In the head of a sample handler, a motor with a long lead screw raises and lowers a ram. The motor hangs beside a short upright and needs a support on top of it.

- Datum: screw axis, top face of the upright; x toward the ram.
- Upright: x = 26 to 39, 44 mm wide, M4 threads at (32.5,±16).
- Motor: 35 mm square, body below, mounting face level with the datum. Four M3 threads on a 26 mm square; 22 mm pilot; the 8 mm screw points up.
- Force along the screw: when the ram runs against its upper stop, the motor's 0.18 N m pulls down with about 2 x 180 / (7 x tan 10.9°) = 267 N.
- Lower stop: the ram's flat cap, 40 mm wide, comes down from above and lands on this part.
- The ram's rail passes at x = 44.
- 10 to 40 °C, under a cover. 60 needed yearly.

The support is a short cantilever: the screw's force acts 26 mm behind the upright's rear face. A flat plate of aluminium 6061-T6, 59 x 44 x 5 mm, is enough, and it is milled in one setting with its holes.

At the upper stop the bending moment at the upright is 267 N x 26 mm = 6,940 N mm. A section of 44 x 5 mm has a modulus of 183 mm³, so the stress is 38 MPa, far below this alloy's yield of about 275 MPa. The plate gives by about 0.05 mm at the screw, which doesn't matter at a stop.

The ram's cap lands on the upper face, so no screw head may stand up there. All six screws, four M3 for the motor and two M4 for the upright, are therefore countersunk.

A 22.2 mm hole centres the motor on its pilot and lets the screw through. The plate is as wide as the upright and ends flush with its front, 5 mm clear of the passing rail.

CAD program (OpenSCAD, mm):

```openscad
// Lift plate. The screw axis, the brief's datum, stands here at x = LIFT_X = 62, y = 0; z = 0 is the top face of the upright.

$fn = 96;

eps = 0.01;

CLEAR = [[2, 2.4], [3, 3.4], [4, 4.5], [5, 5.5], [6, 6.6]];  // clearance holes; a tapped hole has the screw's size

NEMA14 = [35, 40, 26, 3, 22];
RAIL12 = [200, 12, 8, 25, 13, 27, 45.4, 20];
RAM_X = [114, 162];
UPRIGHT_X = [88, RAM_X[0] - RAIL12[4]];
UPRIGHT_W = 44;
PLATE_5 = 5;
UPRIGHT_SCREWS = [for (y = [-16, 16]) [(UPRIGHT_X[0] + UPRIGHT_X[1]) / 2, y]];
LIFT_X = 62;

function grid(dx, dy, x = 0, y = 0) =
    [for (i = [-1, 1], j = [-1, 1]) [x + i * dx, y + j * dy]];

function rectangle(x0, x1, y0, y1) =
    [[x0, y0], [x1, y0], [x1, y1], [x0, y1]];

function level(z, places) = [for (p = places) [p[0], p[1], z]];

// Holes go down from their points.
module holes(points, d, depth) {
    for (p = points)
        translate(p - [0, 0, depth + eps])
            cylinder(d = d, h = depth + 2 * eps);
}

module countersinks(points, screw, depth) {
    sink = 1.12 * screw;
    holes(points, lookup(screw, CLEAR), depth);
    for (p = points)
        translate(p - [0, 0, sink])
            cylinder(r1 = 0.05, r2 = sink + 0.05 + eps, h = sink + eps);
}

module motor_seat(motor, x, y, z, depth) {
    holes([[x, y, z]], motor[4] + 0.2, depth);
    countersinks(level(z, grid(motor[2] / 2, motor[2] / 2, x, y)), motor[3], depth);
}

module plate(outline, thickness, radius = 3) {
    linear_extrude(thickness)
        offset(r = radius)
            offset(delta = -radius)
                polygon(outline);
}

difference() {
    plate(rectangle(LIFT_X - 20, UPRIGHT_X[1], -UPRIGHT_W / 2, UPRIGHT_W / 2), PLATE_5);
    motor_seat(NEMA14, LIFT_X, 0, PLATE_5, PLATE_5);
    countersinks(level(PLATE_5, UPRIGHT_SCREWS), 4, PLATE_5);
}
```
